- Rides on a moving table and interrupts slotted photo sensors fixed to the body beside it.
- Datum: midway between two M4 holes in the table's side, 26 apart. Heights up, distances outward.
- Sensor fork: 5 wide, centred 9.75 out, open at the top from -26 down to -35.
- The body's side stands 3 out, its top edge (R3) at -15.
- A grease nipple sits in the table at height -6, midway between the holes; the gun's nozzle needs a way in 10 wide.
- At the end of the stroke a limit sensor is 22 ahead of the datum. It must trip 2 later and stay blocked through 31 more of overrun.
- Up to 2,600 mm/s, dust and chips.
- 300 needed yearly.

The trip point sets the length. With the sensor 22 mm ahead and 2 mm to go, the leading edge lies 20 mm from the middle, so a symmetrical flag is 40 mm long. At the end of an overrun the sensor is 11 mm behind the middle, still inside the blade.

The blade has to step out round the body's edge. Two 45° bends do that in one strip of 2 mm stainless 304, laser cut and tumbled, with no coating to chip in the fork. The slanted part clears the rounded edge by nearly 4 mm. In the fork the blade has 1.5 mm on each side, and at -32 it ends 3 mm above the floor.

A notch 10 mm wide runs from the top edge down into the slant. It leaves two ears, each with one screw, and the grease nozzle goes in between them without taking the flag off.

The part in CadQuery (millimetres):

```python
"""Sensor flag. Origin between its screws, on the table's side. The notch between its ears leaves the grease nipple free."""

from math import cos, radians, sin, tan
import cadquery as cq

CLEAR = {3: 3.4, 4: 4.5, 5: 5.5, 6: 6.6, 8: 9.0}
SIDES = (-1, 1)
WIDTH = 110
SIDE = WIDTH / 2
TABLE_W = 104
FLAG_HOLES = [s * 13 for s in SIDES]
FLAG_L, FLAG_T, FLAG_TOP, FLAG_JOG, FLAG_DROP, FLAG_ANGLE = 40, 2, 6, 8, 32, 45
FLAG_NOTCH = (10, 5)  # for the grease gun: its width, and how far it runs down the slant
SENSOR_BODY = (6.4, 13.5, 22)
FLAG_OUT = SIDE + (SENSOR_BODY[1] - TABLE_W - FLAG_T) / 2  # step from the upper part's middle line to the blade's, which runs in the middle of the forks

inner, outer, slant = FLAG_T / 2, FLAG_OUT + FLAG_T / 2, radians(FLAG_ANGLE)
notch_w, notch_run = FLAG_NOTCH
blade_top = -FLAG_JOG - FLAG_OUT / tan(slant)
half = FLAG_T / 2
miter = half * tan(slant / 2)

# corners of the bent sheet, on its table side and on its outer side
back = [(inner - half, -FLAG_JOG - miter), (outer - half, blade_top - miter)]
front = [(inner + half, -FLAG_JOG + miter), (outer + half, blade_top + miter)]


def bend(corner):
    return cq.selectors.NearestToPointSelector((0, *corner))


flag = (
    cq.Workplane("YZ")
    .polyline([
        (inner - half, FLAG_TOP),
        *back,
        (outer - half, -FLAG_DROP),
        (outer + half, -FLAG_DROP),
        *reversed(front),
        (inner + half, FLAG_TOP),
    ])
    .close()
    .extrude(FLAG_L / 2, both=True)
    .edges(bend(front[0]) + bend(back[1]))
    .fillet(FLAG_T)
    .edges(bend(back[0]) + bend(front[1]))
    .fillet(2 * FLAG_T)
)

notch = (
    cq.Workplane("XY")
    .box(notch_w, FLAG_L, FLAG_L, centered=(True, True, False))
    .rotate((0, 0, 0), (1, 0, 0), FLAG_ANGLE)
    .translate((0, inner + notch_run * sin(slant), -FLAG_JOG - notch_run * cos(slant)))
)
holes = (
    cq.Workplane("XZ")
    .pushPoints([(x, 0) for x in FLAG_HOLES])
    .circle(CLEAR[4] / 2)
    .extrude(-FLAG_T)
)

result = flag.cut(notch).cut(holes)
```
